- Fills the gap between an axial fan and the perforated case wall that it draws through, so that air doesn't leak round the frame.
- Datum: the fan's axis.
- Fan: frame 80 x 80 mm, bore 76 mm, four holes on a 71.5 mm square. Its face stands 6 mm from the wall.
- The wall is flat for only 39.6 mm above and below the axis; bends of 1.6 mm inner radius follow.
- Screws pass from the wall into the fan: M4 in the upper holes, 5.5 mm thread-forming in the lower ones. They clamp this part.
- The wall's holes lie within 37 mm of the axis.
- Room air, 400 a year.

The fan's frame is 80 mm high, but the wall is flat over only 79.3 mm, so screwed straight on it would sit on the bends. A plate of exactly the flat height lies between them and carries the frame clear.

At 400 a year a mould is out of the question. The outline is flat, so it is laser cut from 6 mm acetal sheet, which fills the gap in one piece and takes the screws' clamping.

The opening is 70 mm, less than the fan's 76 mm bore. At 76 only 1.6 mm of material would be left above and below it; at 70 there are 4.6 mm. It covers just the outer edge of the outermost wall holes.

The screws lie so near the upper and lower edges that closed 6 mm holes would leave 0.9 mm of wall. I open them to the edge as slots, 6 mm wide, which pass both kinds of screw. The plate is 86 mm wide, 3 mm beyond the frame on each side.

The part in FreeCAD (millimetres):

```python
"""Fan spacer."""

import FreeCAD as App
import Part
from FreeCAD import Vector

T, R = 1.52, 1.6  # sheet and inner bend radius
BEND = T + R
H = 85.5
M4_CLEAR = 4.5
FAN_S = 80
FAN_PITCH = 71.5
FAN_BORE = 76
FAN_GAP = 6
FAN_HOLES = [M4_CLEAR] * 2 + [6] * 2  # the lower screws cut their own thread, as no spanner reaches there

width, height = FAN_S + 6, H - 2 * BEND
spacer = Part.makeBox(width, height, FAN_GAP, Vector(-width / 2, -height / 2, 0))
corners = [e for e in spacer.Edges if abs(e.CenterOfMass.z - FAN_GAP / 2) < 0.01]
spacer = spacer.makeFillet(2, corners)

cuts = [Part.makeCylinder(FAN_BORE / 2 - 3, FAN_GAP)]

# screw slots, open at the upper and lower edges
r = max(FAN_HOLES) / 2
for x in (-FAN_PITCH / 2, FAN_PITCH / 2):
    for side in (-1, 1):
        y = side * FAN_PITCH / 2
        y_out = side * (FAN_PITCH / 2 + 10)
        a, b = Vector(x - r, y, 0), Vector(x + r, y, 0)
        arc = Part.Arc(a, Vector(x, y - side * r, 0), b).toShape()
        sides = Part.makePolygon([b, Vector(x + r, y_out, 0), Vector(x - r, y_out, 0), a])
        slot = Part.Face(Part.Wire([arc] + sides.Edges))
        cuts.append(slot.extrude(Vector(0, 0, FAN_GAP)))

result = spacer.cut(cuts).removeSplitter()
Part.show(result)
```
